Two lamps, one on each side wall of a dark chamber 331 mm wide, light a blot shelf whose surface is 175 mm above the bench; design the holder for one, at 1,200 a year. It carries an LED board of 160 x 20 x 1.6 mm with holes 116 mm apart, and meets M3 threads in the wall 140 mm apart, 192 mm above the bench. The camera's lens looks down from 359 mm on the chamber's centreline and should get almost no light straight from the LEDs. Keep above 184 mm, where the shelf's support ends, and within 35 mm of the wall, past which light from higher lamps must fall; a hand that places the shelf may knock the holder with 30 N.

The lens decides the angle. Seen from the board it lies about 150 mm across and 150 mm up, so a face tilted at 45° and looking down shows it the LEDs edge-on. The shelf, lower down, still gets their light.

The sheet starts as a flange on the wall, runs out along the 45° face to 24 mm, then folds back to within 0.5 mm of the wall. That closes the back of the face and its clinch nuts off from the lens, and stiffens the nose, which stays well inside the 35 mm allowed. Flaps close the ends. The face has no opening for wires, so the board's wires come round one end of the holder to its front.

It is 1.5 mm DC01 steel, laser cut, bent and powder coated black against reflections. A 30 N knock on the nose, square to the face, bends the sheet at the flange with 30 x 33/(164 x 1.5²/6) = 16 MPa.

The face has 4.2 mm holes for clinch nuts, so the board is screwed on from the front. The flange has 3.4 mm holes for the wall's screws.

The model, in CadQuery:

```python
"""Upper hood."""

from math import hypot
import cadquery as cq

BACK = (1, 0, 0)
SIDES = (-1, 1)
M3_CLEAR = 3.4
CLINCH_M3 = 4.2
T = 1.5
HOOD_LONG = 170
LAMP_PITCH = 116
UPPER_HOOD = [(T / 2, 186), (T / 2, 200), (24, 223.25), (1, 246.25)]


def bent(plane, points, start, end, t=T):
    """Sheet along a centre line, bent at an inner radius of one thickness, from start to end along the plane's normal."""
    normals = [cq.Vector(v0 - v1, u1 - u0, 0).normalized() for (u0, v0), (u1, v1) in zip(points, points[1:])]
    faces = {s: [] for s in SIDES}
    bends = []
    for i, (u, v) in enumerate(points):
        a, b = normals[max(i - 1, 0)], normals[min(i, len(normals) - 1)]
        for s, corners in faces.items():
            shift = (a + b) * (s * t / 2 / (1 + a.dot(b)))
            corner = (u + shift.x, v + shift.y)
            corners.append(corner)
            if 0 < i < len(points) - 1:
                bends.append((corner, t if s * a.cross(b).z > 0 else 2 * t))

    outline = faces[1] + faces[-1][::-1]
    sketch = cq.Sketch().polygon(outline + outline[:1])
    for (u, v), radius in bends:
        sketch.reset().vertices(cq.selectors.NearestToPointSelector((u, v, 0))).fillet(radius)
    return cq.Workplane(plane).workplane(offset=start).placeSketch(sketch.reset()).extrude(end - start)


section = UPPER_HOOD

# The middle of the hood's sloping face
(u0, z0), (u1, z1) = section[1:3]
middle = (0, (u0 + u1) / 2, (z0 + z1) / 2)
wide, end = hypot(u1 - u0, z1 - z0), HOOD_LONG / 2 - T / 2
face = cq.Plane(origin=middle, xDir=BACK, normal=(0, z1 - z0, u0 - u1))
across = cq.Plane(origin=middle, xDir=BACK, normal=(0, u1 - u0, z1 - z0))

bottom, top = section[1][1] + T, section[-1][1]
room = (
    cq.Workplane("XY", origin=(0, 1, bottom))
    .box(2 * HOOD_LONG, 49, top - bottom, centered=(True, False, False))
)
lamp_holes = (
    cq.Workplane(face)
    .pushPoints([(s * LAMP_PITCH / 2, 0) for s in SIDES])
    .circle(CLINCH_M3 / 2)
    .extrude(T, both=True)
)
screw_holes = (
    cq.Workplane("XZ", origin=(0, 0, 192))
    .pushPoints([(s * 70, 0) for s in SIDES])
    .circle(M3_CLEAR / 2)
    .extrude(-3 * T)
)

result = (
    bent(across, [(-end, -40), (-end, 0), (end, 0), (end, -40)], 5 - wide / 2, wide / 2 - 5)
    .intersect(room)
    .union(bent("YZ", section, 2.25 - end, end - 2.25))
    .cut(lamp_holes)
    .cut(screw_holes)
)
```
